The last piece of a 20 kg robot arm is the face that grippers bolt to. Heights run outward from the end of the wrist's barrel.
- Toward the tool: ISO 9409-1-80-6-M8, face at 13 mm, 100 mm across, with a 50 mm recess, six M8 on an 80 mm circle and an 8 mm pin hole at 0°.
- Toward the arm: an aluminium barrel, 100 mm across, with a 48 mm bore. Its four M5 threads are on a 72 mm circle at 60°, 120°, 240° and 300°.
- A clear signal ring, 91 mm bore, 100 mm outside and 5.9 mm high, sits at the barrel's end and must stay visible all round.
- The wrist can apply 107 N·m in any direction.
- Tools are changed often; the face must stay true and clean. 400 a year.

The standard fixes the tool side, so the work is to fit barrel, ring and screws into 13 mm. The piece is turned from 6061 bar, which keeps recess, rim and pilot concentric, and is anodised for the wear of tool changes.

Behind the 7 mm thick rim the diameter steps down to 90.8 mm. The signal ring slips over this neck and shines out between rim and barrel, while the neck carries the load past it. A 3 mm pilot of 47.96 mm centres the flange in the barrel.

The four M5 screws go in from the tool side, between the M8 threads. Counterbores 6 mm deep sink their heads below the face and leave 7 mm of metal under them. Tilted the weak way, the pairs are 36 mm apart: 107 / 0.036 / 2 = 1,490 N a screw, well under an M5's preload. The M8 threads go right through and have 13 mm of grip.

The model, in CadQuery:

```python
"""Tool flange. ISO 9409-1-80-6-M8.
z = 0 is the barrel's end, and the tool side looks down: its face is at z = -13."""

import math
import cadquery as cq

SLIP = 0.02
LEAD_IN = 0.5
RIM = 50  # outside radius
TOOL_FACE, LIGHT_RING, LIGHT_RING_R = 7, 6, 45.5
BARREL_PILOT_R = 24
BARREL_PILOT = 3
TOOL_PCD, TOOL_RECESS, TOOL_RECESS_DEPTH, TOOL_PIN = 80, 50, 6, 8  # ISO 9409-1-80-6-M8
TOOL_THREAD = 8  # threads stand at the major diameter
TOOL_SCREW_PCD, TOOL_SCREW_ANGLES = 72, (60, 120, 240, 300)
TOOL_SCREW_CLEAR = 5.5


def polar(r, angle):
    return r * math.cos(math.radians(angle)), r * math.sin(math.radians(angle))


FLANGE_FACE = -LIGHT_RING - TOOL_FACE
RECESS_R = TOOL_RECESS / 2
SHOULDER_R = LIGHT_RING_R - 0.1
PILOT_R = BARREL_PILOT_R - SLIP
TOOL_FLANGE_SECTION = [
    (0, FLANGE_FACE + TOOL_RECESS_DEPTH),
    (RECESS_R, FLANGE_FACE + TOOL_RECESS_DEPTH),
    (RECESS_R, FLANGE_FACE + LEAD_IN),
    (RECESS_R + LEAD_IN, FLANGE_FACE),
    (RIM - LEAD_IN, FLANGE_FACE),
    (RIM, FLANGE_FACE + LEAD_IN),
    (RIM, -LIGHT_RING),
    (SHOULDER_R, -LIGHT_RING),
    (SHOULDER_R, -0.3),
    (SHOULDER_R - 0.3, 0),
    (PILOT_R, 0),
    (PILOT_R, BARREL_PILOT - LEAD_IN),
    (PILOT_R - LEAD_IN, BARREL_PILOT),
    (0, BARREL_PILOT),
]
TOOL_WELL = (10, 6)  # counterbores of the flange's screws

# reamed pin hole, with the drill's point
PIN_DEPTH = 8
PIN_R, PIN_CORE = TOOL_PIN / 2, (TOOL_PIN - 0.2) / 2
pin_hole = (
    cq.Workplane("XZ")
    .polyline([
        (0, 0),
        (PIN_R, 0),
        (PIN_R, PIN_DEPTH - 0.1),
        (PIN_CORE, PIN_DEPTH - 0.1),
        (PIN_CORE, PIN_DEPTH),
        (0, PIN_DEPTH + 0.6 * PIN_CORE),
    ])
    .close()
    .revolve(360, (0, 0), (0, 1))
    .translate((TOOL_PCD / 2, 0, FLANGE_FACE))
)

flange = (
    cq.Workplane("XZ")
    .polyline(TOOL_FLANGE_SECTION)
    .close()
    .revolve(360, (0, 0), (0, 1))
    .faces("<Z").workplane(origin=(0, 0, FLANGE_FACE))
    .polarArray(TOOL_PCD / 2, 30, 360, 6)
    .hole(TOOL_THREAD)
    .faces("<Z").workplane(origin=(0, 0, FLANGE_FACE))
    .pushPoints([polar(TOOL_SCREW_PCD / 2, a) for a in TOOL_SCREW_ANGLES])
    .cboreHole(TOOL_SCREW_CLEAR, *TOOL_WELL)
    .cut(pin_hole)
)

result = flange
```
